An air cylinder stands upright in a lifting frame and raises it. This piece passes the frame's weight to the cylinder's tie rods. The datum is the cylinder's axis.

- Barrel: 133 mm outside, passing through.
- Tie rods: four, threaded M12, on a 110 mm square. They run on through the cylinder's lower cap, 140 mm square, which lies against the underside.
- Frame, resting on the top face: a 160 mm square box with 6 mm walls, and a bar 36 mm wide along each of two opposite sides. Four M12 screws enter the bars from below, on a 100 × 196 mm rectangle.
- Load: 7.5 kN down from the frame when the lift stalls.
- The cylinder must come out downwards for service.
- 120 a year.

The frame sits just outside the tie rods, so a flat plate can bridge the two. It is laser-cut from 12 mm S355, 160 × 232 mm, which covers the box and both bars and nothing more.

The tie rods screw into four M12 threads in the plate itself. The frame's weight then hangs on the threads, and the lower cap can be clamped against the plate with nuts from below. The barrel's hole is 134 mm, half a millimetre clear all round. Four 13.5 mm holes take the frame's screws, so cylinder and flange drop out together.

Half the load, 3.75 kN, acts at most 43 mm outside the tie rods. Between barrel hole, threads and edge about 60 mm of width is left there, with 1,430 mm³, so the plate sees about 113 MPa there. The same moment, 161 N·m, runs on between the rods to the other side, and the plate is weakest halfway, where the barrel's hole leaves two strips 13 mm wide. Together they have 624 mm³ and see about 258 MPa. S355 yields at 355 MPa, so the margin at the stall is 1.4, with no help counted from the clamped cap or the box.

The model, in CadQuery:

```python
"""Cylinder flange."""

import cadquery as cq

TIE_AT = 55
TIE_D = 12
MOUNT_T, MOUNT_HOLE, MOUNT_R = 12, 134, 10
HUB_BOX = 160
SEAT_W = 36
SEAT_SCREW_X = 50
SEAT_Y = (HUB_BOX + SEAT_W) / 2
CLEAR = {4: 4.5, 5: 5.5, 6: 6.6, 10: 11, 12: 13.5}
TIES = [(x * TIE_AT, y * TIE_AT) for x in (-1, 1) for y in (-1, 1)]
SEAT_SCREWS = [(x * SEAT_SCREW_X, y * SEAT_Y) for x in (-1, 1) for y in (-1, 1)]

flange = (
    cq.Workplane("XY")
    .rect(HUB_BOX, HUB_BOX + 2 * SEAT_W)
    .extrude(MOUNT_T)
    .edges("|Z")
    .fillet(MOUNT_R)
    .faces(">Z")
    .workplane(origin=(0, 0, 0))
    .hole(MOUNT_HOLE)
    .pushPoints(TIES)
    .hole(TIE_D)
    .pushPoints(SEAT_SCREWS)
    .hole(CLEAR[12])
)

result = flange
```
